Floor of a benchtop refrigerated bath. Places are (x from the centre line, y forward from the deck's rear edge); z is above the bench; all in mm.
- Underside at z 10, on M6 feet: (±99, 32 and 422).
- Compressor, 7 kg, M6: (±85, 130 and 200).
- Uprights, 4 mm rivets: (±80, 21), foot from y 7, 90 N; (±80, 373), 130 N.
- Sway plates on faces x ±112, M4: y 52 and 140, z 20.5.
- Cabinet sides, M4: from below (±101, 105 and 350); on a front face y 448, x ±102, z 20.5.
- Relay, M4: (-50, 282.2 and 329.8); its hood: (±37 from the relay, 306).
- 19 mm drier at x 104, y 302 to 372, z 33.5; M4 post (86, 337).
- Condenser fins: x ±78.4, y 413 to 453, from z 21 up.
- Two M4 earth studs; five wire mounts in 4.8 mm holes.
- Damp air. 1,500 a year.

Nearly everything here bolts to a flat floor, and the rest needs upright faces at the sides and front. One laser-cut and bent pan gives both: 224 x 439 mm, in 1.5 mm galvanised steel that stands damp air.

The flanges are 18 mm high. They take the sway plates' and front screws, and stiffen the floor under the compressor. The rear edge stays flat, because a flange there would run into the rear upright's foot.

Two flanges are notched. The front one drops to 10 mm over a width of 164 mm, which leaves 1 mm under the fins. The right one is cut down to 11 mm over 70 mm, since the drier reaches out to x 113.5, past the flange.

An M6 thread cut in 1.5 mm sheet would have one and a half turns. The holes are therefore sized for pressed-in nuts: 8.7 mm for M6 and 5.4 mm for M4. The drier's post gets 7.1 mm.

CAD program (FreeCAD, mm):

```python
"""Base. The origin lies on the underside, at the brief's y 242.5 and z 10."""

import FreeCAD as App
import Part
from FreeCAD import Vector
from math import sqrt

THIN, THICK, BEND_R = 1, 1.5, 1.5
CLINCH = {4: 5.4, 6: 8.7}  # holes for clinch nuts
RIVET_HOLE = 4.1
STANDOFF_M4 = 7.1
DECK_L = 485
MID = DECK_L / 2
REAR = 6
SEAM = 450
SEAM_GAP = 2
SIDE_END = SEAM - SEAM_GAP / 2
BASE_Z = 10
FLOOR = BASE_Z + THICK
FRAME_W = 224
FRAME_FRONT = SIDE_END - THIN


def pairs(x, *ys):
    return [(side * x, y) for y in ys for side in (-1, 1)]


FEET, SKIRT_SCREWS = pairs(99, 32, 422), pairs(101, 105, 350)
FRONT_SCREWS = pairs(102, BASE_Z + 10.5)
BRACE_SCREWS = [(y, BASE_Z + 10.5) for y in (52, 140)]  # y and z
FRAME_RIVETS = pairs(80, 21, 373)  # through the uprights' feet
RELAY = (-50, 306)
RELAY_PITCH = 47.6
HOOD_SCREW = 37
COMPRESSOR_Y = 165
MOUNTS = pairs(85, COMPRESSOR_Y - 35, COMPRESSOR_Y + 35)
ROWS = 8
ROW_PITCH = 25
CONDENSER_Z = 121
END_X = 80
ROW_Z = [CONDENSER_Z + ROW_PITCH * (i - (ROWS - 1) / 2) for i in range(ROWS)]
LINE_X = 104
DRIER_Y = 302
DRIER_L = 70
DRIER_D = 19
CLIP_REACH = 18
DRIER_CLIP = (LINE_X - CLIP_REACH, DRIER_Y + DRIER_L / 2)
UP, RIGHT = (0, 0, 1), (1, 0, 0)
TIE_HOLE = 4.8
TIES = {  # push-in tie mounts: seat, the way it stands
    "cord base": ((THICK - FRAME_W / 2, 272, 22), RIGHT), "cord end": ((THICK - FRAME_W / 2, 328, 22), RIGHT),
    "link end": ((-80, 234, FLOOR), UP), "compressor": ((4, 330, FLOOR), UP), "condenser fan": ((22, 320, FLOOR), UP),
}
EARTHS = {"cord": (40, 324), "compressor": (58, 324)}  # a stud for each earth wire


def relay_screws(middle):
    return [(middle[0], middle[1] + side * RELAY_PITCH / 2) for side in (-1, 1)]


def tie_holes(way):
    """Places, in the plane of the sheet, of the tie mounts that stand on it this way."""
    return [[c for c, w in zip(seat, stands) if not w] for seat, stands in TIES.values() if stands == way]


def plan(y0, z=0):
    """Placement for the product's x and y on a piece whose origin lies at y0."""
    return App.Placement(Vector(0, -y0, z), App.Rotation())


def wall(y, z0=0):
    """Placement for the product's x and z on a piece whose origin lies at z0."""
    return App.Placement(Vector(0, y, -z0), App.Rotation(Vector(1, 0, 0), 90))


def flank(x, y0=0, z0=0):
    """Placement for the product's y and z on a piece whose origin lies at y0, z0."""
    return App.Placement(Vector(x, -y0, -z0), App.Rotation(Vector(1, 1, 1), 120))


def hole(d, depth=2.5):
    return Part.makeCylinder(d / 2, 2 * depth, Vector(0, 0, -depth))


def window(w, h, r=4, depth=2.5):
    block = Part.makeBox(w, h, 2 * depth, Vector(-w / 2, -h / 2, -depth))
    corners = [e for e in block.Edges if e.BoundBox.ZLength > depth]
    return block.makeFillet(r, corners)


def pierce(sheet, plane, punch, places):
    """Cuts a hole or a window at each place."""
    spots = [plane * App.Placement(Vector(x, y, 0), App.Rotation()) for x, y in places]
    return sheet.cut([punch.transformed(spot.toMatrix()) for spot in spots])


def flange(edge, turn, length, height, t, r=BEND_R):
    """A right-angled bend and its leg; edge is the middle of the line where the outer faces would meet."""
    bend = r + t

    def on_bend(radius):
        return Vector(-bend + radius * sqrt(0.5), 0, bend - radius * sqrt(0.5))

    a, b = Vector(-bend, 0, 0), Vector(0, 0, bend)
    c, d = Vector(0, 0, height), Vector(-t, 0, height)
    e, f = Vector(-t, 0, bend), Vector(-bend, 0, t)
    profile = Part.Wire([
        Part.Arc(a, on_bend(bend), b).toShape(),
        Part.LineSegment(b, c).toShape(),
        Part.LineSegment(c, d).toShape(),
        Part.LineSegment(d, e).toShape(),
        Part.Arc(e, on_bend(r), f).toShape(),
        Part.LineSegment(f, a).toShape(),
    ])
    profile.translate(Vector(0, -length / 2, 0))
    leg = Part.Face(profile).extrude(Vector(0, length, 0))
    return leg.transformed(App.Placement(edge, App.Rotation(Vector(0, 0, 1), turn)).toMatrix())


HOOD_SCREWS = [(RELAY[0] + x, y) for x, y in pairs(HOOD_SCREW, RELAY[1])]
BASE_NUTS = SKIRT_SCREWS + relay_screws(RELAY) + HOOD_SCREWS

rear = REAR + THIN + 2
bend = BEND_R + THICK
flat_w = FRAME_W - 2 * bend
y0, y1 = rear - MID, FRAME_FRONT - MID - bend

plate = Part.makeBox(flat_w, y1 - y0, THICK, Vector(-flat_w / 2, y0, 0))
base = plate.multiFuse([
    flange(Vector(FRAME_W / 2, (y0 + y1) / 2, 0), 0, y1 - y0, 18, THICK),
    flange(Vector(-FRAME_W / 2, (y0 + y1) / 2, 0), 180, y1 - y0, 18, THICK),
    flange(Vector(0, FRAME_FRONT - MID, 0), 90, flat_w, 18, THICK),
]).removeSplitter()

base = pierce(base, plan(MID), hole(CLINCH[6]), FEET + MOUNTS)
base = pierce(base, plan(MID), hole(CLINCH[4]), BASE_NUTS)
base = pierce(base, plan(MID), hole(STANDOFF_M4), [DRIER_CLIP])
base = pierce(base, plan(MID), hole(RIVET_HOLE), FRAME_RIVETS)
base = pierce(base, plan(MID), hole(4), EARTHS.values())
base = pierce(base, plan(MID), hole(TIE_HOLE), tie_holes(UP))
base = pierce(base, flank(-FRAME_W / 2, MID, BASE_Z), hole(TIE_HOLE), tie_holes(RIGHT))
base = pierce(base, wall(FRAME_FRONT - MID, BASE_Z), hole(CLINCH[4]), FRONT_SCREWS)
base = pierce(base, wall(FRAME_FRONT - MID, BASE_Z), window(2 * END_X + 4, ROWS * ROW_PITCH + 2), [(0, CONDENSER_Z)])  # clears the fins

for side in (-1, 1):
    base = pierce(base, flank(side * FRAME_W / 2, MID, BASE_Z), hole(CLINCH[4]), BRACE_SCREWS)
base = pierce(base, flank(FRAME_W / 2, MID, BASE_Z), window(DRIER_L, DRIER_D + 6), [(DRIER_CLIP[1], ROW_Z[0])])

result = base
Part.show(result)
```
